- Job: pushes both wheels of one axle to their steering angle.
- It slides in two plain bushes, bore 25 mm, centred about 89 mm to each side of the pinion. Travel is 50 mm each way.
- Pinion: module 2.5, 15 teeth, 20 degree pressure angle, axis 28.75 mm from the rack's.
- Ball joints with M14 × 1.5 shanks, 22 mm long, screw into both ends. Their shoulders meet the bushes' flanges, 99 mm from the pinion, at full travel. Each ball's centre is 21 mm beyond its shoulder.
- Force: 3.6 kN rated, 5.3 kN peak, with up to 1.5 kN sideways at a ball, square to the direction in which the pinion lies.
- Greased and under bellows.
- 50 a year.

Shoulders at 99 + 50 mm fix the length: 298 mm over both ends. I start from bright 42CrMo4 bar, ground to 24.9 mm for 0.1 mm of play in the bushes.

With 18.75 mm of pinion pitch radius, the rack's pitch line lies 10 mm from its axis. There the round bar offers a tooth only 14.8 mm wide. At peak the tooth root sees 5,300 / (14.8 × 2.5 × 0.485) = 295 MPa, taken on one tooth. That and the wear call for alloy steel with induction-hardened teeth.

Seventeen gaps, with one in the middle, cover the travel and the mesh at each end. At full travel the toothed part lies inside a bush, and 1.5 kN on a 131 mm lever bends it there: about 145 MPa. The bush still bears on the uncut back and sides.

The end threads are 25 mm deep, so the 22 mm shanks seat on their shoulders and don't bottom.

CAD program (CadQuery, mm):

```python
"""Rack. Along x, its teeth toward -y, a gap in the middle."""

import math
import cadquery as cq

LEAD_IN = 0.5  # chamfer of the bar's ends
FINE = 1.5
RACK_D = 25
RACK_PLAY = 0.1
RACK_HALF = 149
MODULE = 2.5
RACK_GAPS = 17
BACKLASH = 0.1
TIE_THREAD = 14


def tapped(d, pitch, depth):
    """A blind tapped hole, drilled three pitches deeper, with the drill's point."""
    r, end = (d - pitch) / 2, depth + 3 * pitch
    return (
        cq.Workplane("XY")
        .polyline([(0, 0), (0, d / 2), (depth, d / 2), (depth, r), (end, r), (end + 0.6 * r, 0)])
        .close()
        .revolve(360, (0, 0, 0), (1, 0, 0))
    )


RACK_PITCH = RACK_D / 2 - MODULE
PRESSURE = math.radians(20)
RACK_THREAD_L = 22

half = lambda y: math.pi * MODULE / 4 + BACKLASH / 2 + (y - RACK_PITCH) * math.tan(PRESSURE)
root, top = RACK_PITCH - 1.25 * MODULE, RACK_D / 2 + 1

rack = (
    cq.Workplane("YZ", origin=(-RACK_HALF, 0, 0))
    .circle((RACK_D - RACK_PLAY) / 2)
    .extrude(2 * RACK_HALF)
    .edges("%CIRCLE")
    .chamfer(LEAD_IN)
)

gaps = (
    cq.Sketch()
    .rarray(math.pi * MODULE, 1, RACK_GAPS, 1)
    .polygon([(-half(top), -top), (half(top), -top), (half(root), -root), (-half(root), -root), (-half(top), -top)])
)
rack = rack.cut(cq.Workplane("XY").placeSketch(gaps).extrude(RACK_D, both=True))

hole = tapped(TIE_THREAD, FINE, RACK_THREAD_L + 3).translate((-RACK_HALF, 0, 0))
rack = rack.cut(hole).cut(hole.mirror("YZ"))

result = rack
```
